Radio whips on a rocket lander need to stand clear above its tanks. Each of the two a year is carried on a 44 mm round boss on a tank cap, with a blind M20 x 1.5 thread 26 mm deep. Measured from the boss's face, a 320 mm ground-plane disc, 3 mm thick, must lie at 302 mm, held down by the whip's M10 stud, which reaches 15 mm below the disc. The antenna cable climbs 45 mm from the axis. The boss gets as cold as the liquid oxygen below it. Crew may lean on the top with 300 N, and it must unscrew with simple tools.

Leaning on the top gives 300 x 0.302 = 91 N m at the foot. A solid 44 mm stem, as wide as the boss, sees only 11 MPa there, and about 16 at the cross hole. The moment heels the stalk on the edge of its foot and pulls the threaded end with 91 / 0.022 = 4.1 kN, or 18 MPa in the 17 mm relief groove.

6061 stays tough in the cold and keeps the piece light. It is turned in one piece from bar against the tailstock, then painted white. The M20 end is 22 mm long, so it seats on its face before it reaches the bottom of the thread.

The top widens to 68 mm to support the thin disc, and still clears the cable at 45. An M10 hole 28 mm deep takes the whip. A 10 mm cross hole near the foot takes a tommy bar. There is also a 62 mm collar part way up.

The part in FreeCAD (millimetres):

```python
"""Antenna stalk."""

import FreeCAD as App
import Part
from FreeCAD import Vector

DECK_Z = 2110
TOP_BEAM = 50
STAY_Z = DECK_Z - TOP_BEAM
STALK_SEAT, STALK_D, STALK_THREAD_L, TOMMY_D, TOMMY_Z = 30, 44, 22, 10, 25  # an oxygen cap's blind boss and the stalk's foot
DISC_Z = 2392
WHIP_THREAD = 10
STALK_H = DISC_Z - STAY_Z - STALK_SEAT
STALK_COLLAR = [(STALK_D / 2, 128), (31, 130), (31, 148), (STALK_D / 2, 168)]
STALK = [(10, -STALK_THREAD_L), (10, -3), (8.5, -3), (8.5, 0), (STALK_D / 2, 0), *STALK_COLLAR, (STALK_D / 2, STALK_H - 14),
         (34, STALK_H - 12), (34, STALK_H)]


def half_section(points):
    """A turned piece's half section through (radius, z) points."""
    return Part.Face(Part.makePolygon([Vector(r, 0, z) for r, z in [*points, points[0]]]))


def cross_holes(shape, diameter, length, *places):
    """Cuts holes along the y of each place."""
    for place in places:
        shape = shape.cut(Part.makeCylinder(diameter / 2, length, place - Vector(0, length / 2, 0), Vector(0, 1, 0)))
    return shape


piece = half_section([(0, STALK[0][1]), *STALK, (0, STALK_H)]).revolve(Vector(0, 0, 0), Vector(0, 0, 1), 360)
piece = piece.cut(Part.makeCylinder(WHIP_THREAD / 2, 28, Vector(0, 0, STALK_H - 28)))
piece = cross_holes(piece, TOMMY_D, STALK_D + 2, Vector(0, 0, TOMMY_Z))

result = piece
Part.show(result)
```
